- Foot of a patient lift in a medical trainer's base frame: it carries two screw jacks, four guide shafts and the lift motor. 40 a year.
- Datum: midway between the jack axes; x across, y to the rear.
- Frame tubes, 60 mm wide, lie on top along y at x = ±510. Their undersides are 34 mm above the floor.
- Guide shafts, 40 mm, end threads M12: x = ±426, y = ±127.
- Jacks at x = ±445; flange holes for M8 at ±20 in x, and at y = −59 and 43. The flanges reach 32 mm to each side of the axis, and from y = −68 to 52.
- Motor flange, holes for M8: x = ±46, y = −60 and 0.
- Eight 16 mm deck posts stand on it: x = ±130 and ±340, y = −162 and 168.
- Load: 4 kN down at each jack, and a helper of 100 kg who steps on the deck, at worst over a single post.
- Room: x within ±560; everything underneath must clear the floor.
- Indoors, dry.

One flat plate can hold every foot in a single plane, so I laser-cut it from S235 and weld it under the tubes. It is 1,080 × 376 × 10 mm and reaches the tubes' outer edges. The welds run along both edges of each tube. The jacks' flanges end 3 mm from the tubes, so the inner weld is left out from y = −75 to 60.

The jacks stand 35 mm inside the tubes. That gives 4,000 × 35 = 140 N m. Between the jacks the plate is cut down to two 47 mm strips, and there it makes 89 MPa. Ten millimetres also gives the M8 screws a full thread. The M12 screws come up from below through 13.5 mm holes; their 12 mm heads leave 12 mm to the floor.

Between the loaded places I cut two windows of 310 × 282 mm, which save nearly 14 kg. The 154 mm land between them carries the motor, and the 47 mm strips in front and behind carry the deck posts.

A helper's 1,000 N on a post at x = 130 falls on one strip. The tubes clamp its ends, 960 mm apart, and the post stands 350 mm from the nearer one. That gives 2 × 1,000 × 350² × 610² / 960³ = 103 N m, or 132 MPa, and a sag of 4.5 mm. The 89 MPa above takes the ends as hinged; clamped, the jacks add only 4,000 × 35² / 960 = 5 N m, or 3 MPa. Together that is 135 MPa, and S235 yields at 235.

At the nearer tube the helper's moment is greater: 1,000 × 350 × 610² / 960² = 141 N m. But the windows end 93 mm before the tube, so there the plate bears it along the 110 mm of inner weld in front of the jack, at 77 MPa. The jack's 4,000 × 35 × 925 / 960 = 135 N m falls on all 241 mm of that weld's length and adds 34 MPa. That makes 111 MPa, less than in the strip.

The model, in build123d:

```python
"""Lift bed."""

import math
from functools import cache
from build123d import *

def grid(us, vs):
    return [(u, v) for u in us for v in vs]


GUIDE_X, GUIDE_Y, SCREW_X, SCREW_Y = 426, (460, 714), 445, 587
BAR_T = 10
WORM_Y = SCREW_Y - 30
JACK_SCREWS, LIFT_MOTOR_SCREWS = grid((-20, 20), (-59, 43)), grid((-46, 46), (-30, 30))


def rim(corners, inset=0.0):
    """The outline through corners (u, v, radius), each side moved inward by inset (one number, or one for each side)."""
    n = len(corners)
    insets = inset if isinstance(inset, list) else [inset] * n
    points = [Vector(c[0], c[1]) for c in corners]
    ways = [(points[(k + 1) % n] - points[k]).normalized() for k in range(n)]
    arcs = []
    for k, corner in enumerate(corners):
        a, b = ways[k - 1], ways[k]
        turn = math.atan2(a.cross(b).Z, a.dot(b))
        at = points[k] + (b * insets[k - 1] - a * insets[k]) / math.sin(turn)
        r = corner[2] if len(corner) > 2 else 0
        if r and not isinstance(inset, list):
            r = max(r - math.copysign(1, turn) * inset, 0.5)
        run = r * math.tan(abs(turn) / 2)
        arcs.append((at - a * run, at + (b - a).normalized() * r * (1 / math.cos(turn / 2) - 1), at + b * run, r))
    edges = []
    for k, (start, middle, end, r) in enumerate(arcs):
        if r:
            edges.append(Edge.make_three_point_arc(start, middle, end))
        line = arcs[(k + 1) % n][0] - end
        if line.dot(ways[k]) < -1e-6:
            raise ValueError(f"the radii at {corners[k]} leave no straight side")
        if line.length > 1e-6:
            edges.append(Edge.make_line(end, end + line))
    return Wire(edges)


def outline(corners, inset=0.0):
    return Face(rim(corners, inset))


def oblong(u0, u1, v0, v1, r=0):
    return [(u0, v0, r), (u1, v0, r), (u1, v1, r), (u0, v1, r)]


CLEAR = {3: 3.4, 4: 4.5, 5: 5.5, 6: 6.6, 8: 9, 10: 11, 12: 13.5}
FAR = 3000
DOWN = (Align.CENTER, Align.CENTER, Align.MAX)


def slab(corners, thickness, plane=Plane.XY):
    """A plate that lies evenly about the plane."""
    extrude(plane.offset(-thickness / 2) * outline(corners), amount=thickness)


def window(corners, plane=Plane.XY, depth=None):
    """A cut right through, or a pocket below the plane."""
    extrude(plane.offset(0 if depth else FAR / 2) * outline(corners), amount=-(depth or FAR), mode=Mode.SUBTRACT)


def holes(plane, points, d, depth=None):
    """Holes right through, or blind below the plane."""
    with Locations(*[plane.offset(0 if depth else FAR / 2).location * Pos(*p) for p in points]):
        Cylinder(d / 2, depth or FAR, align=DOWN, mode=Mode.SUBTRACT)


@cache
def make_lift_bed():
    with BuildPart() as part:
        slab(oblong(-540, 540, 402 - SCREW_Y, 778 - SCREW_Y, 10), BAR_T)
        for s in (1, -1):
            window(oblong(s * 232 - 155, s * 232 + 155, -138, 144, 30))
            holes(Plane.XY, [(s * GUIDE_X, y - SCREW_Y) for y in GUIDE_Y], CLEAR[12])
            holes(Plane.XY, [(s * SCREW_X + x, y) for x, y in JACK_SCREWS], 8)
        holes(Plane.XY, [(x, y + WORM_Y - SCREW_Y) for x, y in LIFT_MOTOR_SCREWS], 8)
    return part.part


result = make_lift_bed()
```
